Under a drone run two rails that carry its battery and camera. This holder joins a rail's rubber bush to a flat plate. The same piece is used upright below the frame and turned over on the camera's tray.

Datum: the rail's axis.
- The plate's face lies 11.5 mm from the axis. M2.5 × 6 cap screws come through the plate, 1.6 or 2 mm thick, at 7 mm on either side of the axis.
- The bush has a groove 14 mm in diameter and 6.4 mm wide, between flanges of 16.6 mm. It is squeezed in by hand and must not be cut by an edge.
- Load: up to 14 N away from the plate, with rotor vibration at 110 Hz.
- The screws are undone now and then.
- Outdoor use.
- 60,000 a year.

The groove in the bush sets the ring: 14 mm bore, 6.4 mm wide. I give it a 2.7 mm wall and chamfer both rims of the bore, so that the rubber slides in without being cut.

PA6-GF30 is stiff enough for 14 N, and 60,000 a year justify a mould. It parts through the middle of the ring, whose outside has 1° of draft to each side. The bore is straight, which a polished core allows over 6.4 mm. The insert holes lie across the mould's opening, so a slide with two pins forms them and the seats.

Two bosses, 7 mm wide at the seat, stand 14 mm apart on the plate, joined to the ring by a 3 mm web. The screws will be undone, so each boss takes a heat-set M2.5 brass insert in a 3.5 mm hole. The hole is 5.2 mm deep for a 4 mm insert, which leaves room for spare melt. The bosses taper to 5.6 mm as they run down into the ring. The insert's plain thread doesn't hold a screw against the rotors' vibration, so each screw goes in with a thread lock that is safe on plastics, put on afresh whenever it has been undone.

The part in OpenSCAD (millimetres):

```openscad
// Ring hanger. The rail runs along z through the origin; the two bosses stand on the plate at +y.

$fn = 96;
eps = 0.01;

DRAFT = 1;
SMALL_LEAD_IN = 0.3;
SIDES = [1, -1];
KNURL = 4;  // M2.5 insert
KNURL_BITE = 0.5;  // each hole is so much under the knurl, and the melt fills its grooves
INSERT_HOLE = KNURL - KNURL_BITE;
INSERT_HOLE_DEPTH = 5.2;  // leaves room for spare melt
HANGER_DROP = 11.5;
HANGER_PITCH = 14;
RING_D = 19.4;
RING_BORE = 14;
RING_W = 6.4;
HANGER_WEB = 3;
HANGER_BOSS_D = [7, 5.6];  // at the seat and at the far end
HANGER_BOSS_H = 10.5;

// The seat of a heat-set insert with its lead-in, from the face at the origin down.
module insert_hole() {
    r = INSERT_HOLE / 2;
    rotate_extrude()
        polygon([
            [0, -INSERT_HOLE_DEPTH],
            [r, -INSERT_HOLE_DEPTH],
            [r, -SMALL_LEAD_IN],
            [r + SMALL_LEAD_IN, 0],
            [r + SMALL_LEAD_IN, eps],
            [0, eps]
        ]);
}

// The ring without its bore, drafted both ways from the middle.
module ring() {
    r = RING_D / 2;
    h = RING_W / 2;
    r_end = r - h * tan(DRAFT);
    rotate_extrude()
        polygon([[0, -h], [r_end, -h], [r, 0], [r_end, h], [0, h]]);
}

// The bore with a chamfer at each end.
module ring_bore() {
    r = RING_BORE / 2;
    h = RING_W / 2;
    c = SMALL_LEAD_IN;
    rotate_extrude()
        polygon([
            [0, -h - eps], [r + c, -h - eps], [r + c, -h], [r, -h + c],
            [r, h - c], [r + c, h], [r + c, h + eps], [0, h + eps]
        ]);
}

module hanger() {
    difference() {
        union() {
            ring();
            translate([-HANGER_PITCH / 2, 0, -HANGER_WEB / 2])
                cube([HANGER_PITCH, HANGER_DROP, HANGER_WEB]);
            for (s = SIDES)
                translate([s * HANGER_PITCH / 2, HANGER_DROP, 0])
                    rotate([90, 0, 0])
                        cylinder(h = HANGER_BOSS_H, r1 = HANGER_BOSS_D[0] / 2, r2 = HANGER_BOSS_D[1] / 2);
        }
        ring_bore();
        for (s = SIDES)
            translate([s * HANGER_PITCH / 2, HANGER_DROP, 0])
                rotate([-90, 0, 0])
                    insert_hole();
    }
}

hanger();
```
